The two rear castors of a driverless indoor carrier share one swinging beam, so that both keep to an uneven floor; 300 beams are needed a year. With the pivot axis as datum, a steel trunnion passes through the beam with a 25 mm pilot and a 62 mm flange, which has four M6 screws on a 45 mm circle, and its far shoulder lies 12.5 mm from the flange's face; the castors' mounting pads, 84 mm long, have their tops 25 mm above the axis at 192 mm either side. Each castor's wheel trails 30 mm from its swivel axis, to any side, and pushes up with as much as 0.8 kN, at worst 222 mm out or 30 mm off the beam's middle plane, two 20 mm rubber buffers with tops 32 mm below the axis, 66 mm either side, must stop the swing at 3°, and a fixed shelf lies 65 mm above the axis from 225 mm outwards.

The castors bend the beam in its upright plane and, when their wheels trail forward or back, twist it too. A flat plate on edge is enough for both: 12 mm S235, cut by laser. The trunnion's seat is then bored to 25 mm and four M6 holes are tapped round it. At 12 mm the plate stays 0.5 mm inside the trunnion's far shoulder, so its own faces don't set the end play.

The lower edge is flat at 28 mm below the axis and reaches past the buffers. The 4 mm gap closes at the buffer's outer edge, 76 mm out, at 3.0°.

From there the edge climbs to the tops of the pads, which are welded under it. The weakest section is where the pad begins, 150 mm out and 24.7 mm high: 800 N × 72 mm / 1,220 mm³ = 47 MPa. With the wheel trailing square to the plate, the bending there falls to 800 N × 42 mm / 1,220 mm³ = 28 MPa, but the twist adds a shear of 800 N × 30 mm / (0.247 × 24.7 mm × (12 mm)²) = 27 MPa. Together that is √(28² + 3 × 27²) = about 55 MPa, far below the steel's yield of 235 MPa. The plate grows to 87 mm at the pivot, where the moment peaks. The tips are kept low and rounded, and pass under the shelf at full swing.

The model, in OpenSCAD:

```openscad
// Cross rocker. z counts from the floor: the pivot axis runs along y at x = 0, z = 85, and the plate's middle plane lies at y = -312.

$fn = 96;

ROCKER_X = 192;
ROCKER_T = 12;
ROCKER_FOOT = 57;
ROCKER_TIP = 130;
PIVOT_Z = 85;
CASTOR_Y = 312;
PAD_T = 10;
PAD_W = 74;
TRUNNION_D = 25;
TRUNNION_PCD = 45;
CHAMFER = 0.5;
CASTOR_H = 100;  // total height, floor to plate top
EPS = 0.01;

function unit(v) = v / norm(v);

// The arc of radius r that rounds corner p between its neighbours a and b.
function corner(a, p, b, r) =
    let (
        u = unit(a - p),
        v = unit(b - p),
        half_angle = acos(u * v) / 2,
        centre = p + unit(u + v) * r / sin(half_angle),
        from = p + u * r / tan(half_angle) - centre,
        side = sign(u.y * v.x - u.x * v.y),
        turn = side * (180 - 2 * half_angle),
        start = atan2(from.y, from.x),
        steps = max(6, ceil($fn * abs(turn) / 360))
    )
    [for (k = [0:steps]) let (t = start + turn * k / steps) centre + r * [cos(t), sin(t)]];

// A closed outline through points [x, y, radius], sharp where the radius is 0.
module outline(points) {
    n = len(points);
    xy = [for (p = points) [p.x, p.y]];
    polygon([
        for (i = [0:n - 1])
            each points[i][2] > 0
                ? corner(xy[(i + n - 1) % n], xy[i], xy[(i + 1) % n], points[i][2])
                : [xy[i]]
    ]);
}

// Plain or tapped hole through the walls that lie within reach.
module bore(diameter, reach = 12) {
    cylinder(d = diameter, h = 2 * reach, center = true);
}

module trunnion_seat() {
    bore(TRUNNION_D, ROCKER_T + 1);
    translate([0, 0, -CHAMFER])
        cylinder(d1 = TRUNNION_D, d2 = TRUNNION_D + 2 * (CHAMFER + EPS), h = CHAMFER + EPS);
    for (a = [45:90:315])
        rotate([0, 0, a])
            translate([TRUNNION_PCD / 2, 0, 0])
                bore(6, ROCKER_T + 1);
}

pad = CASTOR_H + PAD_T;
tip = ROCKER_X + PAD_W / 2 - 2;
half = [[85, ROCKER_FOOT, 20], [ROCKER_X - 50, pad, 20], [tip, pad, 0], [tip, ROCKER_TIP, 10]];

difference() {
    translate([0, -CASTOR_Y, 0])
        rotate([90, 0, 0])
            linear_extrude(ROCKER_T, center = true)
                outline([
                    each half,
                    [0, ROCKER_TIP + 14, 100],
                    for (i = [len(half) - 1:-1:0]) [-half[i].x, half[i].y, half[i][2]]
                ]);
    translate([0, -CASTOR_Y - ROCKER_T / 2, PIVOT_Z])
        rotate([90, 0, 0])
            trunnion_seat();
}
```
